A laser cabinet is built in three tiers, with a recessed, coloured joint between them. A wall set back from the skin must close each joint and join the tiers. 

- Each joint has a sheet frame with an opening of 691 x 930 mm and 24 mm corner radii. The wall fits this opening, and at the upper joint it is welded to the frame.
- The lower wall fills the 83 mm between the floor plate and the deck above.
- The upper wall stands on the upper deck, under a hood that is 84.5 mm above it at the lowest point.
- The lower wall carries about 200 kg.
- It is visible and is wiped clean.
- 600 closed joints are needed a year.

One height serves both joints. At 83 mm the band fills the lower gap exactly and clears the hood by 1.5 mm at the upper one, so all four pieces in a cabinet are the same.

Each piece is half a ring, so 1200 are made a year, with legs of 60, 691 and 870 mm round two corners. A second one turned by half a turn closes the ring. Both seams then lie on straight stretches, where they are easy to butt weld and grind. A one-piece ring would need a strip about 3.2 m long.

The material is 1.5 mm DC01 sheet, which forms and welds well. The load hardly matters: 2000 N on 3200 x 1.5 mm² is 0.4 MPa.

The strip is cut by laser and its corners are rolled to 24 mm outside radius to follow the frame's opening. It is powder coated after welding.

The closed ring is 691 x 930 mm, exactly as large as the frame's opening, so a leg bent 0.5 mm too long keeps it out. The ring can't shrink by 0.5 mm all round, because the nuts of the door's pivots, on the two decks, stand only 0.15 mm behind its front wall. The frame's designer is therefore asked to widen the opening at both joints to 692 x 931 mm with 24.5 mm corners. That leaves 0.5 mm all round, which the weld at the upper joint bridges. The ring is set no further back than the middle of the opening, so that it clears the nuts.

The model, in OpenSCAD:

```openscad
// Cabinet band.

$fn = 96;

CABINET_W = 715;
CABINET_D = 954;
CABINET_R = 36;
SKIN = 1.5;
FLOOR_T = 4;
BAND_INSET = 12;  // the frame's opening is to be 0.5 larger all round
SEAM = 60;
CASTOR_H = 86;
BODY_UNDER = 173;
SIDE_X = CABINET_W / 2;
FRONT_Y = -CABINET_D / 2;

// The cabinet's outline, moved inward by inset.
module outline(inset) {
    r = CABINET_R - inset;
    offset(r = r)
        square([CABINET_W - 2 * CABINET_R, CABINET_D - 2 * CABINET_R], center = true);
}

// Half of a ring round the cabinet: its front and right side.
module wrap(inset) {
    seam_y = FRONT_Y + inset + SEAM;
    intersection() {
        difference() {
            outline(inset);
            outline(inset + SKIN);
        }
        polygon([
            [-SIDE_X, FRONT_Y], [SIDE_X, FRONT_Y], [SIDE_X, -seam_y],
            [0, -seam_y], [0, seam_y], [-SIDE_X, seam_y]
        ]);
    }
}

linear_extrude(height = BODY_UNDER - CASTOR_H - FLOOR_T)
    wrap(BAND_INSET);
```
